This is the right end of a small gilded case that houses a clockwork. A rod passes through it, and guests pull the rod by a knob to start the works. Datum: the middle of the wall's foot, on its outer face.

- The case is 60 mm deep here, and the wall rises 27.7 mm from the ledge it stands on. It meets the front and back walls at 45° corners.
- Those walls carry two raised lines, 0.33 mm proud, at heights of 11.6 and 16.8 mm. The lines must run on round the corner.
- The rod, 2.36 mm in diameter, slides 19.5 mm toward the front and 17.8 mm up.
- The knob comes to rest 1.2 mm outside the face.
- Inside, 4.5 mm from the face, a spring of 3.8 mm outside diameter needs a seat. The rod's 3 mm shoulder stops there too, under a tug of up to 20 N.
- Seen close up indoors, and touched by hand.
- 120 a year.

The wall has to be ornament, corner and bearing at once. Investment casting in brass forms all three in one piece, and at 120 a year it needs no press tool.

The plate is 1.5 mm thick with mitred ends. Five double palmettes at 10.8 mm pitch fill 54 of the 60 mm, and the two ribs run through to the mitres so that they meet their neighbours.

A 1.5 mm wall would guide the rod poorly. A round boss therefore runs from 1.2 mm outside to 4.5 mm inside, and its bore is 5.7 mm long, or 2.4 diameters. The bore is reamed to 2.4 mm after casting, which leaves 0.04 mm of play. The boss is 4.8 mm across, so the 3.8 mm spring sits fully on its end. A 20 N tug on the ring between shoulder and bore, 2.5 mm², gives about 8 MPa.

CAD program (build123d, mm):

```python
"""Right wall. x runs toward the back, y into the case and z up. The outer face is y = 0, and the foot stands at z = 22.5."""

import copy
import functools
import math
from build123d import *
from build123d import SkipClean

LEDGE_Z = 22.5
CASE_D = 60
WALL_T = 1.5
EAVE_Z = 50.2
BAND_Z, PALMETTE_PITCH, RIB_OFF, RELIEF = 36.7, 10.8, 2.6, 0.45
LOBES = [((0, 2), (0, 6.4), (0, 11.3), 1.25), ((0.8, 2), (1.05, 6.2), (2.25, 9.7), 0.95), ((1.5, 1.6), (1.8, 5), (2.9, 7.5), 0.85)]
CLOCK_Z = 35.7
WREATH = (17.5, 13.1)
START_Y = -19.5
START_Z = 40.3
START_D = 2.4
UNDERSIZE = 0.01
UP = (0, 0, 1)
DOWN = (0, 0, -1)
FRONT = (0, -1, 0)
BACK = (0, 1, 0)
LOW = (Align.CENTER, Align.CENTER, Align.MIN)
THREAD_PITCH = {0.6: 0.15, 1.2: 0.25, 1.4: 0.3, 1.6: 0.35, 2: 0.4}


def polar(r, angle, about=(0, 0)):
    return about[0] + r * math.cos(math.radians(angle)), about[1] + r * math.sin(math.radians(angle))


def bearing(p, about=(0, 0)):
    return math.degrees(math.atan2(p[1] - about[1], p[0] - about[0]))


def outline(points):
    """A face through the points; a third figure is the radius of the arc that leads to a point (positive: clockwise)."""
    with BuildLine() as rim:
        for a, b in zip(points, [*points[1:], points[0]]):
            RadiusArc(a[:2], b[:2], b[2]) if len(b) > 2 else Line(a[:2], b[:2])
    face = Face(rim.wire())
    return face if face.normal_at().Z > 0 else -face


def strap(*knots):
    """A palmette's lobe in outline, through round knots (x, y, radius), with straight flanks between them."""
    with BuildSketch(mode=Mode.PRIVATE) as arm:
        for x, y, r in knots:
            with Locations((x, y)):
                Circle(r)
        for a, b in zip(knots, knots[1:]):
            way, spread = bearing(b, a), math.degrees(math.acos((a[2] - b[2]) / math.dist(a[:2], b[:2])))
            Polygon(polar(a[2], way - spread, a), polar(b[2], way - spread, b), polar(b[2], way + spread, b), polar(a[2], way + spread, a), align=None)
    return arm.sketch


def lathe(contour, mode=Mode.ADD):
    revolve(Plane.XZ * outline([(0, contour[0][1]), *contour, (0, contour[-1][1])]), Axis.Z, mode=mode)


def block(x, y, z, mode=Mode.ADD):
    with Locations((min(x), min(y), min(z))):
        Box(abs(x[1] - x[0]), abs(y[1] - y[0]), abs(z[1] - z[0]), align=Align.MIN, mode=mode)


def hole(at, d, depth, how="drill", way=DOWN, sink=0.0, blind=False):
    """A hole: drilled, reamed, reamed to press a dowel in, or tapped (d is then the thread's size), with a countersink of that diameter."""
    d, how = (round(d - UNDERSIZE, 2), "ream") if how == "press" else (d, how)
    return {"at": tuple(at), "d": d, "depth": depth, "how": how, "way": tuple(way), "sink": sink, "blind": blind}


def pierce(holes):
    """Cuts the holes; a blind one ends in its drill's point, and a blind thread has two pitches of core hole below it."""
    tools = []
    for h in holes:
        r, deep, lead = h["d"] / 2, h["depth"], 0.3
        rim = [(h["sink"] / 2, -lead), (h["sink"] / 2, 0), (r, h["sink"] / 2 - r)] if h["sink"] else [(r, -lead)]
        foot = [(r, deep), (0, deep + 0.6 * r * h["blind"])]
        if h["blind"] and h["how"] == "tap":
            core, floor = r - THREAD_PITCH[h["d"]] / 2, deep + 2 * THREAD_PITCH[h["d"]]
            foot = [(r, deep), (core, deep), (core, floor), (0, floor + 0.6 * core)]
        drill = Solid.revolve(Plane.XZ * outline([(0, -lead), *rim, *foot]), 360, Axis.Z)
        tools.append(Plane(h["at"], z_dir=h["way"]) * drill)
    if tools:
        with SkipClean():
            add(tools, mode=Mode.SUBTRACT)


def emboss(relief):
    """Adds ornament; each of its faces stays as it is drawn."""
    with SkipClean():
        add([copy.deepcopy(shape) for shape in relief])


def bead(r, at, way=FRONT):
    return Plane(at, z_dir=way) * Solid.make_sphere(r)


@functools.cache
def leaf(length, r, tip=0.12):
    """The rounded back of a lobe, along x: a round end of radius r about the origin that tapers to a small one at length. Its seam is toward -z."""
    a = math.degrees(math.acos((r - tip) / length))
    edges = [Edge.make_three_point_arc((-r, 0), polar(r, 90 + a / 2), polar(r, a)), Edge.make_line(polar(r, a), polar(tip, a, (length, 0))),
             Edge.make_three_point_arc(polar(tip, a, (length, 0)), polar(tip, a / 2, (length, 0)), (length + tip, 0)), Edge.make_line((length + tip, 0), (-r, 0))]
    return Solid.revolve(Face(Wire(edges)).rotate(Axis.X, -90), 360, Axis.X)


def mitre(length, reach=20):
    ends = outline([(-length / 2 - 2, -2), (length / 2 + 2, -2), (length / 2 - reach, reach), (reach - length / 2, reach)])
    extrude(Pos(0, 0, -1) * ends, 60, dir=UP, mode=Mode.INTERSECT)


SEAT = (WREATH[0] + 0.15, WREATH[1] + 0.15)


@functools.cache
def palmette(seat_at=None):
    """A double palmette with its rosette, as one relief with its back sunk below z = 0: each lobe swells from a slim stem to a round head. An oval seat centred at x = seat_at would leave only the outer heads; this wall has none."""
    lobes = sorted({(tuple((sx * x, sy * y) for x, y in knots), r) for *knots, r in LOBES for sx in (-1, 1) for sy in (-1, 1)})
    shown = [(knots, r) for knots, r in lobes if seat_at is None or math.hypot((knots[2][0] - seat_at) / SEAT[0], (knots[2][1] + BAND_Z - CLOCK_Z) / SEAT[1]) > 1]
    with BuildPart() as motif:
        with BuildSketch(Plane.XY.offset(-0.2)):
            for (foot, waist, head), r in shown:
                add(strap((*foot, 0.25), (*waist, 0.2 + 0.2 * r), (*head, r)))
        extrude(amount=0.2 + RELIEF)
        emboss([Pos(*head, RELIEF - 0.3 * r) * Rot(0, 0, bearing(waist, head)) * Rot(0, -2.5, 0) * leaf(math.dist(head, waist), 0.95 * r, 0.25) for (foot, waist, head), r in shown])
        if seat_at is None:
            lathe([(2.45, -0.2), (2.45, RELIEF + 0.1), (2.25, RELIEF + 0.25)])
            emboss([bead(0.62, (0, 0, RELIEF + 0.24), UP), *(bead(0.9, (*polar(1.42, 45 + 90 * k), RELIEF - 0.15), UP) for k in range(4)), *(bead(0.75, (0, y, 0), UP) for y in (-3.2, 3.2))])
        else:
            with BuildSketch():
                with Locations((seat_at, CLOCK_Z - BAND_Z)):
                    Ellipse(*SEAT)
            extrude(amount=3, both=True, mode=Mode.SUBTRACT)
    return motif.solids()


def wall(length):
    """A mitred wall with its two ribs and its foot."""
    rib = outline([(0.1, -0.7), (-0.15, -0.7), (-0.15, -0.35), (-0.33, -0.2), (-0.33, 0.2), (-0.15, 0.35), (-0.15, 0.7), (0.1, 0.7)])
    block((-length / 2, length / 2), (0, WALL_T), (LEDGE_Z, EAVE_Z))
    extrude([Plane.YZ * Pos(0, z) * rib for z in (BAND_Z - RIB_OFF, BAND_Z + RIB_OFF)], length / 2 + 1, both=True)
    block((-length / 2 - 1, length / 2 + 1), (-0.25, 0.1), (LEDGE_Z, LEDGE_Z + 0.8))
    mitre(length)


def wall_relief(length, count, bare=0.0):
    """Palmettes, with three beads from each rosette to the next; bare is half the width of an oval left free in the middle, and is 0 on this wall."""
    places = [(k - (count - 1) / 2) * PALMETTE_PITCH for k in range(count)]
    beads = [x + PALMETTE_PITCH / 2 + step for x in [places[0] - PALMETTE_PITCH, *places] for step in (-1.7, 0, 1.7)]
    motifs = [Plane.XZ * Pos(x, BAND_Z) * relief for x in places if x or not bare for relief in palmette(-x if abs(x) < bare else None)]
    emboss([bead(0.66, (x, 0.03, BAND_Z)) for x in beads if bare + 0.7 < abs(x) < length / 2 - 0.7] + motifs)


START_BOSS, START_NOSE = 4.5, 1.2
START_BORE = [hole((START_Y, -START_NOSE, START_Z), START_D, START_BOSS + START_NOSE, "ream", BACK)]
drilled = True

with BuildPart() as panel:
    wall(CASE_D)
    with Locations(Plane.XZ * Pos(START_Y, START_Z, -START_BOSS)):
        Cylinder(2.4, START_BOSS + START_NOSE, align=LOW)
    wall_relief(CASE_D, 5)
    pierce(START_BORE * drilled)

result = panel.part
```
